Design the body of an electric cylinder with 200 mm of stroke. It guides the piston and stops it turning.

From the lower end, on the axis:
- A bearing unit and buffer fill the first 37 mm. The piston with its own buffer is 82 mm long and needs 2 mm of air at each end of the stroke. A bush fills the last 15 mm.
- The piston's band is 49.7 mm wide. Two keys, 8.06 mm wide, reach 27.8 mm from the axis on opposite sides, one toward the motor.
- Both ends take M6 screws on a 46.5 mm square, reaching up to 14.5 mm in.
- An M10 × 1 breather at 27 mm and a grease plug at 169 mm face 90° from the motor.
- The motor comes within 42.5 mm of the axis.

Screw torque is 12 N·m. The end stop pulls with about 9 kN. 900 a year.

A bore, key grooves and screw holes that run the whole length suggest one constant section. At 900 a year I extrude it in 6063, draw the bore to between 50.0 and 50.16 mm, saw it, mill the ends square and anodise it. Extruding alone can leave the bore 0.3 to 0.4 mm too small, and the band has only 0.3 mm of play.

The section is 64 mm square round a 50 mm bore, the standard size for that screw square, and stays clear of the motor. Two grooves 8.3 mm wide reach 28.4 mm from the axis and take the keys. At 26.4 mm radius, 12 N·m puts about 230 N on each.

The length adds up: 37 + 2 + 82 + 200 + 2 + 15 = 338 mm.

The corner holes are extruded at 5 mm, which is the tapping size for M6, so they only need threads, 16 mm deep. Four screws share the 9 kN at 2.25 kN each.

Both ends of the bore have a 0.8 mm lead-in for the band. It ends 25.8 mm from the axis, so the key grooves get none, and the keys find their way in by their own round ends. The ports lie in a face with two fine grooves; the other three faces have T-slots.

The part in build123d (millimetres):

```python
"""Barrel."""

import functools
from build123d import *

BARREL_W, BARREL_CORNER, BARREL_L, BORE = 64, 7, 338, 50
BARREL_LEAD = 0.8
TIE_SQUARE, TIE_PORT, TIE_THREAD = 46.5, 5, 16  # ISO 15552, 50 bore
SLOT_AT, SLOT_STEP, SLOT_MOUTH, SLOT_W, SLOT_LIP, SLOT_DEPTH = 13.5, (8.4, 0.8), 5, 6.6, 2.2, 5.5  # sensor slots in three faces
LINE_AT, LINE_W, LINE_DEPTH = 20.5, 1.4, 0.7  # fine grooves in the fourth
KEYWAY_W, KEYWAY_R = 8.3, 28.4
VENT_Z = 43
GREASE_Z = 185
PORT_D = 10
BLOCK_H = 16
LOW = (Align.CENTER, Align.CENTER, Align.MIN)
Z = Vector(0, 0, 1)
TIES = [(i * TIE_SQUARE / 2, j * TIE_SQUARE / 2) for i, j in ((1, 1), (-1, 1), (-1, -1), (1, -1))]


def at(points, z):
    return [(x, y, z) for x, y in points]


@functools.cache
def barrel_profile():
    """The extruded section; the motor stands at +x, and the ports are in the plain face at +y."""
    face = BARREL_W / 2
    with BuildSketch() as slot:
        Rectangle(2 * SLOT_STEP[1], SLOT_STEP[0])
        Rectangle(2 * SLOT_DEPTH, SLOT_MOUTH)
        with Locations((-(SLOT_LIP + SLOT_DEPTH) / 2, 0)):
            RectangleRounded(SLOT_DEPTH - SLOT_LIP, SLOT_W, 0.7)
    with BuildSketch() as profile:
        RectangleRounded(BARREL_W, BARREL_W, BARREL_CORNER)
        Circle(BORE / 2, mode=Mode.SUBTRACT)
        RectangleRounded(2 * KEYWAY_R, KEYWAY_W, 0.4, mode=Mode.SUBTRACT)
        with Locations(*TIES):
            Circle(TIE_PORT / 2, mode=Mode.SUBTRACT)
        with Locations(*[Rot(0, 0, turn) * Pos(face, side * SLOT_AT) for turn in (0, 180, 270) for side in (-1, 1)]):
            add(slot.sketch, mode=Mode.SUBTRACT)
        with Locations((-LINE_AT, face), (LINE_AT, face)):
            Rectangle(LINE_W, 2 * LINE_DEPTH, mode=Mode.SUBTRACT)
    return profile.sketch


BARREL_PORTS = [(0, 0, z - BLOCK_H) for z in (VENT_Z, GREASE_Z)]

with BuildPart() as barrel:
    extrude(barrel_profile(), amount=BARREL_L, dir=Z)
    with Locations(Location(), Pos(0, 0, BARREL_L) * Rot(180, 0, 0)):  # lead-ins for band, bearing unit and bush
        Cone(BORE / 2 + BARREL_LEAD, BORE / 2 - BARREL_LEAD, 2 * BARREL_LEAD, align=LOW, mode=Mode.SUBTRACT)
    with Locations(*at(TIES, 0), *at(TIES, BARREL_L - TIE_THREAD)):
        Cylinder(6 / 2, TIE_THREAD, align=LOW, mode=Mode.SUBTRACT)
    with Locations(*BARREL_PORTS):
        Cylinder(PORT_D / 2, BARREL_W, rotation=(-90, 0, 0), align=LOW, mode=Mode.SUBTRACT)

result = barrel.part
```
